Two low-voltage bushings of a sealed, oil-filled transformer pass its 6 mm steel cover through 28 mm holes, and each needs an insulator below the cover for the nut of its M12 stem to pull against. Measured down from the cover's underside, there is first a 1.5 mm soft washer, 44 mm across with a 27 mm hole, while the upper insulator's 26 mm shank reaches 8 mm down; the nut bears through a 24 mm washer, and the shank's fired size can stray by 3%. The part insulates up to 240 V in nitrogen above the oil at -25 to +85 °C, takes about 8.4 kN from the stem (1,000 N sideways x 238 mm above the cover / 28.5 mm bearing radius), and is needed 1,000 times a year.

The part has to insulate while a bolt squeezes it for its whole life. Porcelain does both without creeping; it is turned from an extruded blank, dried, glazed and fired.

At 44 mm across, it overlaps the cover's hole by 8 mm all round. A recess 28 mm wide and 8 mm deep takes in 6.5 mm of the shank, so the stem never faces the bare edge of the hole. The recess is 2 mm wider than the shank, because both fired parts can stray by 3%, and 1.5 mm of depth stays free, so the load goes through the soft washer and not through the shank.

Below the recess, 8 mm of porcelain carries the nut: 8,400 N / (π x 28 x 8 mm) = 12 MPa in shear. Tension is the harder test: the nut pushes up at a radius of about 10 mm and the soft washer holds at about 18 mm, which tips the ring's section and stretches the recess's rim. The moment is 8,400 N x 8 mm / 2π = 10,700 N mm per radian. With 227 mm³ for the section (its second moment, each strip divided by its radius), the rim sees 10,700 x 9.6 / (14 x 227) = about 32 MPa. Plain electrical porcelain breaks in bending at about 50 MPa unglazed, too close for a brittle part, so the body must be alumina porcelain of at least 90 MPa, which leaves a factor of 2.8. The 14 mm bore clears the stem. With a height of 16 mm, the outer surface gives about 24 mm of creep path from the nut's washer to the soft one.

The model, in build123d:

```python
"""Inner porcelain, drawn upside down: z = 0 is the face on the soft washer, 1.5 mm below the cover's underside, and +Z points down in the transformer."""

from build123d import *

STEM_BORE = 14
SMALL_HOLE = 28
SMALL_PAST = 8
INNER_D = 44
INNER_H = 16


def half_section(points):
    """A section to revolve about Z, from corners (r, z) or (r, z, fillet radius)."""
    with BuildSketch(Plane.XZ) as section:
        with BuildLine():
            Polyline([p[:2] for p in points], close=True)
        make_face()
        for r, z, radius in (p for p in points if len(p) == 3):
            fillet(section.vertices().sort_by_distance((r, z, 0))[0], radius)
    return section.sketch


points = [(SMALL_HOLE / 2, 0), (INNER_D / 2, 0, 1), (INNER_D / 2, INNER_H, 5), (STEM_BORE / 2, INNER_H), (STEM_BORE / 2, SMALL_PAST), (SMALL_HOLE / 2, SMALL_PAST)]

with BuildPart() as part:
    revolve(half_section(points), Axis.Z)

result = part.part
```
